This is the body that swings ±115° in the forearm's fork and carries the tool drive. 500 a year. Origin at the wrist centre, x along the bend axis, tool toward -z.

The fork's faces are at x ±46, with 88 mm swing radius. Two bearings, 78 outside and 10 wide, start at x ±29. Two shaft cartridges, 26 mm spigot and 48 flange on three M3 at a 40 circle, seat 28 mm out along +x and -z. The bend reducer's 43 mm cup bolts on at x = -20: 11 mm centring, six M5 on a 19 circle. A 9 x 4 pilot bearing lies just inside it. The tool-side housing joins at z = -57: 58 mm spigot, four M5 on a 66 square.

Mitre gears run in grease at the centre. Peak bend torque is 43 N m. A 3 mm pin through the fork at z = -50 must zero the axis.

Bearing seats, gear room and flange on crossing axes suit a casting: A356 in sand, bored from three sides. A spool, 90 mm across, lies along the bend axis, and an 80 mm square flange faces the tool. Between its rims the spool narrows to 66, as only the rims carry bearings.

The spool ends at x ±45, 1 mm from the fork. Its 78 mm seats keep a 6 mm wall and press the thin bearing rings by just 0.012 mm. A shoulder at ±29 backs them.

On the far side a machined 10.98 mm stub centres the reducer's cup, and the pilot bearing sits in the bore behind it. The peak puts 43 / (6 x 0.0095) = 750 N on each M5.

The +x cartridge's bore and the tool-side bore have 2 mm chamfers that hold O-rings, so the grease stays in at those two joints. An M5 port at the top fills it. On the -x side a 7 mm hole behind the pilot bearing opens the gear room into the bend reducer, so both run in one grease, and the seals round the reducer must keep it in there. Blind 3 mm holes on both flanks take the zero pin.

The part in CadQuery (millimetres):

```python
"""Wrist housing."""

import math
import cadquery as cq

DRAFT = 1
LEAD = 0.5
CLOSE, LIGHT_PRESS = 0.01, 0.012  # play of a bearing ring that slides; interference of thin rings and sleeves
CENTRING = 0.02  # play of a spigot that centres a strain wave set or the tool
CORNER_GROOVE = 2
THREAD_PITCH = {3: 0.5, 4: 0.7, 5: 0.8, 6: 1, 8: 1.25, 10: 1.5}
PORT_D = 4.2
TAB_Y = -50
SPOOL_R, SPOOL_X, SPOOL_IN, WAIST_R, THROAT_R = 45, 45, 26, 33, 32.5
SQUARE = 80
SQUARE_TOP = -48
SEAM_Z = -57
CORNER_PITCH = 66
WRIST_BEARING_X = 29
BEND_CUP_X = 20
CUP_ROOM_D = 46
CUP_PILOT_L = 2.5
CARTRIDGE_D = 26
CARTRIDGE_FLANGE_D = 48
CARTRIDGE_PCD = 40
CARTRIDGE_SEAT = 28

BEND_WAVE = {"bore": 11, "boss_pcd": 19, "boss_screws": 6, "boss_m": 5}  # size 17
B_684 = (4, 9, 4)
B_6812 = (60, 78, 10)
SIDES = (1, -1)
DRILL_POINT, JIG_POINT = math.tan(math.radians(20)), math.tan(math.radians(31))  # drills of 140 and 118 degrees


def top(z):
    return cq.Workplane("XY", origin=(0, 0, z))


def under(z):
    return cq.Workplane(cq.Plane((0, 0, z), (1, 0, 0), (0, 0, -1)))


def side(s, x, z=0):
    """On the face that looks along s * X."""
    return cq.Workplane(cq.Plane((s * x, 0, z), (0, 1, 0), (s, 0, 0)))


def turned(profile):
    """A lathe profile (r, z), turned about Z."""
    return cq.Workplane("XZ").polyline(profile).close().revolve(360, (0, 0, 0), (0, 1, 0))


def pocket(d, depth):
    return turned([(0, 0), (d / 2, 0), (d / 2, -depth), (0, -depth)])


def seat(d, depth, lead=LEAD):
    r = d / 2
    return turned([(0, 0), (r + lead, 0), (r, -lead), (r, -depth), (0, -depth)])


def blind(d, depth):
    r = d / 2
    return turned([(0, 0), (r, 0), (r, -depth), (0, -depth - r * JIG_POINT)])


def tapped(m, depth):
    r = m / 2
    core, deep = r - THREAD_PITCH[m] / 2, depth + 2 * THREAD_PITCH[m]
    return turned([(0, 0), (r, 0), (r, -depth), (core, -depth), (core, -deep), (0, -deep - core * DRILL_POINT)])


def sink(body, places, tool):
    """Takes the tool out of the body at each place; z points out of the mouth."""
    return body.cut(places.eachpoint(lambda loc: tool.val().moved(loc), True))


PILOT_X, PILOT_END = BEND_CUP_X - B_684[2], BEND_CUP_X + CUP_PILOT_L
TWIST_SPIGOT_D = 58
CUP_PILOT_D = BEND_WAVE["bore"] - CENTRING  # centres the bend's flexspline
CUP_SEAT = [
    (CUP_PILOT_D / 2, BEND_CUP_X),
    (CUP_ROOM_D / 2, BEND_CUP_X),
    (CUP_ROOM_D / 2, PILOT_END),
    (CUP_PILOT_D / 2 - 0.3, PILOT_END),
    (CUP_PILOT_D / 2, PILOT_END - 0.3),
]

# casting
spool = (
    cq.Sketch()
    .polygon([
        (-SPOOL_X, 0),
        (SPOOL_X, 0),
        (SPOOL_X, SPOOL_R),
        (SPOOL_IN + 1, SPOOL_R),
        (SPOOL_IN - 3, WAIST_R),
        (3 - SPOOL_IN, WAIST_R),
        (-SPOOL_IN - 1, SPOOL_R),
        (-SPOOL_X, SPOOL_R),
        (-SPOOL_X, 0),
    ])
    .vertices("not(<X or >X)")
    .fillet(5)
)
wrist = cq.Workplane("XY").placeSketch(spool).revolve(360, (0, 0, 0), (1, 0, 0))

throat = (
    cq.Workplane("XZ")
    .moveTo(THROAT_R, SQUARE_TOP + 10)
    .lineTo(THROAT_R, -2)
    .lineTo(0, -2)
    .lineTo(0, SQUARE_TOP)
    .lineTo(THROAT_R + 6.5, SQUARE_TOP)
    .radiusArc((THROAT_R, SQUARE_TOP + 10), 12)
    .close()
    .revolve(360, (0, 0, 0), (0, 1, 0))
)

flange_low, flange_high = SEAM_Z - 5, SQUARE_TOP + 2.5
flange = (
    cq.Workplane("XZ", origin=(0, 0, (flange_low + flange_high) / 2))
    .placeSketch(cq.Sketch().rect(SQUARE + 0.8, flange_high - flange_low).vertices().fillet(3))
    .extrude(SQUARE / 2, taper=DRAFT)
    .faces("<Y")
    .edges()
    .fillet(2)
    .mirror("XZ", union=True)
)

# web under the spool's rims
web = (
    cq.Workplane("XZ", origin=(0, 0, SQUARE_TOP + 6))
    .rect(SQUARE - 2, 12)
    .extrude(20, taper=DRAFT)
    .mirror("XZ", union=True)
)

wrist = (
    wrist.union(throat)
    .union(flange)
    .union(web)
    .cut(top(SEAM_Z).rect(120, 120).extrude(-23))
)

# bend axis
wrist = sink(wrist, side(-1, 0), turned(CUP_SEAT))
for s in SIDES:
    wrist = sink(wrist, side(s, SPOOL_X), seat(B_6812[1] - LIGHT_PRESS, SPOOL_X - WRIST_BEARING_X))
    wrist = sink(wrist, side(s, WRIST_BEARING_X), pocket(70, WRIST_BEARING_X - CARTRIDGE_SEAT))
wrist = sink(wrist, side(-1, CARTRIDGE_SEAT), pocket(CUP_ROOM_D, CARTRIDGE_SEAT - PILOT_END))
wrist = sink(wrist, side(-1, PILOT_END), seat(B_684[1] + CLOSE, PILOT_END - PILOT_X, lead=0.3))
wrist = sink(wrist, side(-1, PILOT_X), pocket(7, 4))
wrist = sink(wrist, side(1, CARTRIDGE_SEAT), seat(CARTRIDGE_D, CARTRIDGE_SEAT, lead=CORNER_GROOVE))

# twist axis
wrist = sink(wrist, under(SEAM_Z), seat(TWIST_SPIGOT_D, 6, lead=CORNER_GROOVE))
wrist = sink(wrist, under(SEAM_Z + 6), pocket(52, 8))
wrist = sink(wrist, under(SEAM_Z + 14), pocket(CARTRIDGE_FLANGE_D + 1, -SEAM_Z - 14 - CARTRIDGE_SEAT))
wrist = sink(wrist, under(-CARTRIDGE_SEAT), seat(CARTRIDGE_D, CARTRIDGE_SEAT + 13))

# screw holes
wrist = sink(wrist, under(SEAM_Z).rarray(CORNER_PITCH, CORNER_PITCH, 2, 2), tapped(5, 8))
for cartridge in (side(1, CARTRIDGE_SEAT), under(-CARTRIDGE_SEAT)):
    wrist = sink(wrist, cartridge.polarArray(CARTRIDGE_PCD / 2, 90, 360, 3), tapped(3, 6))
wrist = sink(
    wrist,
    side(-1, BEND_CUP_X).polarArray(BEND_WAVE["boss_pcd"] / 2, 30, 360, BEND_WAVE["boss_screws"]),
    pocket(BEND_WAVE["boss_m"], 11),
)

# grease way to the mitre gears, with the thread for its plug
wrist = sink(wrist, top(WAIST_R), pocket(PORT_D, WAIST_R - 13))
wrist = sink(wrist, top(WAIST_R), pocket(5, 8))

# in line with the forearm's tabs when the wrist is straight
for s in SIDES:
    wrist = sink(wrist, side(s, SQUARE / 2 + 0.5, TAB_Y), blind(3, 6))

result = wrist
```
